- Job: close a carrier box over a cassette of 25 upright wafers, against dust but not airtight.
- Datum: rim plane z 0, box centre; y rearward, mm.
- Base flange: 272 x 256, 3 thick, top at z 0. Lip inside it: 250 x 233, 4 high.
- Base catches: x ±69.5, 20 wide, undersides from z −3, noses at y −131.5. Release by a gloved finger, 35 N at most.
- Base hinge pins: diameter 4, 21 between cheeks, at x ±70, y 137, z −5. The lid pulls off by hand, yet holds a 90 N lift.
- Cassette flanges: top z 35, out to x ±117.5, with 3 high pins at x 112.5, y ±85. Allow 1 to 2 of hop.
- Wafers: radius 100, centres z −73; clear them by 2 to 4.
- Next box: bottom 225 x 216, with a 5 deep rib and spurs reaching 215.8 x 207.8; 490 N.
- Washed at 50 °C, dried at 60 °C. Yearly need: 20,000.

Most of this lid is a 3 mm cap in moulded PP, which stands the washing and can flex at the snaps. Its flange lies on the base's, and a 2.5 mm skirt turns down 5 mm outside the joint with 0.5 mm of play.

Two 40 mm tabs hang from the skirt. Each has a 22 mm window whose sill sits 0.1 mm under the catch, and a flared end that rides over the catch and takes a finger. The windows run up through the flange, so steel from above forms the sills.

The hinge sockets have a 4.3 mm bore and a 3.4 mm mouth, which snaps over the pin. It faces rearward, away from a lift, and needs a slide.

Inside, two ribs stop 1.5 mm above the cassette's flanges, with ends sloped clear of the pins, and two stay 3 mm off the wafers. On top, four corner lugs and four pips carry the next box; the lugs, 217 x 209 mm inside, leave its spurs 0.6 mm a side.

The model, in CadQuery:

```python
"""Lid, in its shut place. Here z 0 is the bench under the box, so the brief's rim plane is at z 193."""

from math import atan2, degrees, radians, sqrt, tan
import cadquery as cq

WALL, FLANGE, RIB = 3, 3, 1.8
DRAFT, RIB_DRAFT, LUG_DRAFT, SHUT_OFF_DRAFT = 2.5, 0.6, 1, 3
RIM_Z = 193  # the flanges meet here
CORNER_R, ROOT_R, RIB_ROOT_R = 12, 2, 0.5
GATE_D, GATE_PIP_D, GATE_PIP_H, DRILL_POINT = 6, 7, 2, 118
BOTTOM_Z = 5
CASSETTE_PLAY = 1.5
FLOOR_Z, BASE_PARTING = BOTTOM_Z + WALL, RIM_Z - FLANGE
CAP, TOP_Z, TOP_EDGE_R = (257, 241), 249.5, 6
SKIRT, SKIRT_Z, SKIRT_CORNER_R, SKIRT_EDGE_R = (278, 262), 188, 22, 2.5
SKIRT_WALL, RIM_PLAY = 2.5, 0.5
LUGS, LUG_LEG, LUG_WALL, LUG_H = (222, 214), 17, 2.5, 7.5
PIPS, PIP_D, PIP_H = (208, 146), 3, 2.5
DISH_D, DISH_FLOOR_D, DISH_DEPTH = 35, 32, 0.5  # round the gate
KEEPER_L, KEEPER_RUN = 100, 45  # ribs over the cassette's flanges
GUARD_L, GUARD_RUN, GUARD_SPAN, WAFER_PLAY = 170, 26, 50, 3  # ribs over the wafers
LATCH_PITCH, TAB_W, TAB_CORNER_R, TAB_ROOT_R = 139, 40, 3, 1
FLARE, FLARE_Z, LIP_Z, TIP_Z = 5, 182, 175, 171
WINDOW_W = 22
LATCH_PLAY = 0.1
TAB_Y, SILL_Z = -SKIRT[1] / 2 + SKIRT_WALL, BASE_PARTING - LATCH_PLAY
LATCH_XS = (-LATCH_PITCH / 2, LATCH_PITCH / 2)
HINGE_PITCH, HINGE_W, HINGE_Y = 140, 24, 137
PINTLE_D, KNUCKLE_R, HINGE_PLAY, MOUTH = 4, 4.5, 0.3, 3.4
SOCKET_W = 6
CHEEK_W = 3
HINGE_XS = (-HINGE_PITCH / 2, HINGE_PITCH / 2)
WAFER_D = 200
CASSETTE_H = 220
WAFER_Z = 112
PINS = (225, 170)


def lean(height, angle=DRAFT):
    return height * tan(radians(angle))


def both_sides(line):
    return [*line, *[(-x, z) for x, z in reversed(line)]]


def tub(*levels):
    """A solid through rounded rectangles (z, size, corner radius, growth a side)."""
    sections = [
        cq.Sketch()
        .rect(width + 2 * grow, depth + 2 * grow)
        .vertices()
        .fillet(radius)
        .moved(cq.Location(cq.Vector(0, 0, z)))
        for z, (width, depth), radius, grow in levels
    ]
    return cq.Workplane().placeSketch(*sections).loft(ruled=True)


def blade(plate, width, root_z, draft=RIB_DRAFT):
    """A plate across x, trimmed to be widest at root_z and to have draft both ways from there."""
    reach = plate.val().BoundingBox().zlen + 1
    root, tip = width / 2, width / 2 - lean(reach, draft)
    wedge = (
        cq.Workplane("XZ", origin=(0, 0, root_z))
        .polyline([(root, 0), (tip, reach), (-tip, reach), (-root, 0), (-tip, -reach), (tip, -reach)])
        .close()
        .extrude(SKIRT[0], both=True)
    )
    return plate.intersect(wedge)


def rim(z0, z1, inset):
    """The skirt's outline, less inset, between two heights."""
    return tub(*[(z, SKIRT, SKIRT_CORNER_R - inset, -lean(z - SKIRT_Z) - inset) for z in (z0, z1)])


def lid_form(inset=0):
    """The cap's outside or, with inset, the room in it."""
    top = TOP_Z - inset
    dish = cq.Solid.makeCone(DISH_FLOOR_D / 2, DISH_D / 2, DISH_DEPTH, pnt=cq.Vector(0, 0, top - DISH_DEPTH))
    return (
        tub(*[(z, CAP, CORNER_R - inset, -lean(z - RIM_Z) - inset) for z in (RIM_Z, top)])
        .faces(">Z")
        .edges()
        .fillet(TOP_EDGE_R - inset)
        .cut(cq.Workplane(obj=dish))
    )


def tab_face(out):
    """The (y, z) line down a latch tab, so far out from its inner face."""
    drop = lean(SKIRT_WALL - out, degrees(atan2(FLARE, FLARE_Z - LIP_Z)) / 2)
    knees = ((SKIRT_Z, 0), (FLARE_Z - drop, 0), (LIP_Z - drop, FLARE), (TIP_Z, FLARE))
    return [(TAB_Y - out - flare + lean(z - SKIRT_Z), z) for z, flare in knees]


def latch_window(x):
    """The windows are open upward through the flange, so their sills need no slides."""
    height = 3 * FLANGE
    grow = lean(height, SHUT_OFF_DRAFT)
    return (
        cq.Workplane("XY", origin=(x, TAB_Y + RIM_PLAY - WALL, SILL_Z))
        .rect(WINDOW_W, 2 * WALL)
        .workplane(offset=height)
        .rect(WINDOW_W + 2 * grow, 2 * WALL + 2 * grow)
        .loft(ruled=True)
    )


def keyhole():
    """A socket's bore, with the narrow mouth and its lead-in."""
    jaw = [(0, MOUTH / 2), (KNUCKLE_R / 2, MOUTH / 2), (KNUCKLE_R, PINTLE_D / 2 + HINGE_PLAY)]
    return (
        cq.Workplane("YZ", origin=(0, HINGE_Y, SKIRT_Z))
        .circle((PINTLE_D + HINGE_PLAY) / 2)
        .extrude(2 * SOCKET_W, both=True)
        .polyline([*[(y, -z) for y, z in jaw], (2 * KNUCKLE_R, 0), *reversed(jaw)])
        .close()
        .extrude(2 * SOCKET_W, both=True)
    )


def gate_pip():
    """A low boss with the dimple that is left where the sprue is drilled away."""
    return (
        cq.Workplane("XZ")
        .polyline([(0, 0), (GATE_PIP_D / 2 + lean(GATE_PIP_H), 0), (GATE_PIP_D / 2, GATE_PIP_H),
                   (GATE_D / 2, GATE_PIP_H), (0, GATE_PIP_H - lean(GATE_D / 2, 90 - DRILL_POINT / 2))])
        .close()
        .revolve(360, (0, 0, 0), (0, 1, 0))
    )


tab_side = (
    cq.Workplane("YZ")
    .polyline([*tab_face(SKIRT_WALL), *reversed(tab_face(0))])
    .close()
    .extrude(TAB_W, both=True)
)
tab = blade(tab_side, TAB_W, SKIRT_Z).faces("<Z").edges("|Y").fillet(TAB_CORNER_R)

skirt_y = (SKIRT[1] - SKIRT_WALL) / 2
socket = (
    cq.Workplane("YZ")
    .polyline([(skirt_y, SKIRT_Z), (HINGE_Y, SKIRT_Z), (HINGE_Y, SKIRT_Z + KNUCKLE_R), (skirt_y, RIM_Z)])
    .close()
    .extrude(SOCKET_W, both=True)
    .union(
        cq.Workplane("YZ", origin=(0, HINGE_Y, SKIRT_Z))
        .circle(KNUCKLE_R)
        .extrude(SOCKET_W, both=True)
    )
    .cut(keyhole())
)

keeper = (
    cq.Workplane("YZ")
    .polyline(both_sides([(KEEPER_L / 2, FLOOR_Z + CASSETTE_H + CASSETTE_PLAY),
                          (KEEPER_L / 2 + KEEPER_RUN, TOP_Z - WALL)]))
    .close()
    .extrude(RIB, both=True)
)

guard_z = FLOOR_Z + WAFER_Z + sqrt((WAFER_D / 2 + WAFER_PLAY) ** 2 - ((GUARD_SPAN - RIB) / 2) ** 2)
guard = (
    cq.Workplane("YZ")
    .polyline(both_sides([(GUARD_L / 2, guard_z), (GUARD_L / 2 + GUARD_RUN, TOP_Z - WALL)]))
    .close()
    .extrude(RIB, both=True)
)

# Cap, flange and skirt
lid = rim(SKIRT_Z, RIM_Z + FLANGE, 0).faces(">Z").edges().fillet(SKIRT_EDGE_R)
lid = lid.union(lid_form())
flange_top = lid.faces("|Z").filter(lambda f: abs(f.Center().z - RIM_Z - FLANGE) < 0.01).val()
lid = lid.newObject(flange_top.innerWires()[0].Edges()).fillet(ROOT_R)
lid = lid.cut(rim(SKIRT_Z, RIM_Z, SKIRT_WALL)).cut(lid_form(WALL))

# Stacking lugs: the next box's bottom rests on them, and its standing rib drops inside them
lugs = (
    cq.Workplane("XY", origin=(LUGS[0] / 2, LUGS[1] / 2, TOP_Z))
    .moveTo(-LUG_LEG, -LUG_WALL)
    .lineTo(-1.5 * LUG_WALL, -LUG_WALL)
    .tangentArcPoint((LUG_WALL / 2, -LUG_WALL / 2))
    .lineTo(-LUG_WALL, -LUG_LEG)
    .lineTo(0, -LUG_LEG)
    .lineTo(0, -LUG_WALL)
    .tangentArcPoint((-LUG_WALL, LUG_WALL))
    .lineTo(-LUG_LEG, 0)
    .close()
    .extrude(LUG_H, taper=LUG_DRAFT)
    .mirror("YZ", (0, 0, 0), union=True)
    .mirror("XZ", (0, 0, 0), union=True)
)
lid = lid.union(lugs)
lid = (
    lid.edges()
    .filter(lambda e: abs(e.Center().z - TOP_Z) < 0.01
            and LUGS[0] / 2 - 2 * LUG_LEG < abs(e.Center().x) < LUGS[0] / 2 + 1)
    .fillet(RIB_ROOT_R)
)

# Pips, on which that rib stands
lid = lid.union(
    cq.Workplane("XY", origin=(0, 0, TOP_Z))
    .rarray(*PIPS, 2, 2)
    .circle(PIP_D / 2)
    .extrude(PIP_H, taper=DRAFT)
)
lid = lid.union(gate_pip().translate((0, 0, TOP_Z - DISH_DEPTH)))

# Latch tabs
for x in LATCH_XS:
    lid = lid.union(tab.translate((x, 0, 0)))
lid = (
    lid.edges("|Y")
    .edges(cq.selectors.BoxSelector((-SKIRT[0] / 2, TAB_Y - SKIRT_WALL, SKIRT_Z - 0.1),
                                    (SKIRT[0] / 2, TAB_Y, SKIRT_Z + 0.1)))
    .fillet(TAB_ROOT_R)
)
for x in LATCH_XS:
    lid = lid.cut(latch_window(x))

# Sockets snap over the pintles; they open rearward, so lifting the shut box can't unhook them
socket_x = (HINGE_W - CHEEK_W - SOCKET_W) / 2 - HINGE_PLAY
socket_blade = blade(socket, SOCKET_W, SKIRT_Z)
for x in HINGE_XS:
    for side in (-1, 1):
        lid = lid.union(socket_blade.translate((x + side * socket_x, 0, 0)))

# Ribs keep the cassette down between its floor guides
keeper_blade = blade(keeper, RIB, TOP_Z - WALL)
for x in (-PINS[0] / 2, PINS[0] / 2):
    lid = lid.union(keeper_blade.translate((x, 0, 0)))

# Two more stand clear of the wafers and stop a hop before neighbours can touch
guard_blade = blade(guard, RIB, TOP_Z - WALL)
for x in (-GUARD_SPAN / 2, GUARD_SPAN / 2):
    lid = lid.union(guard_blade.translate((x, 0, 0)))

result = lid
```
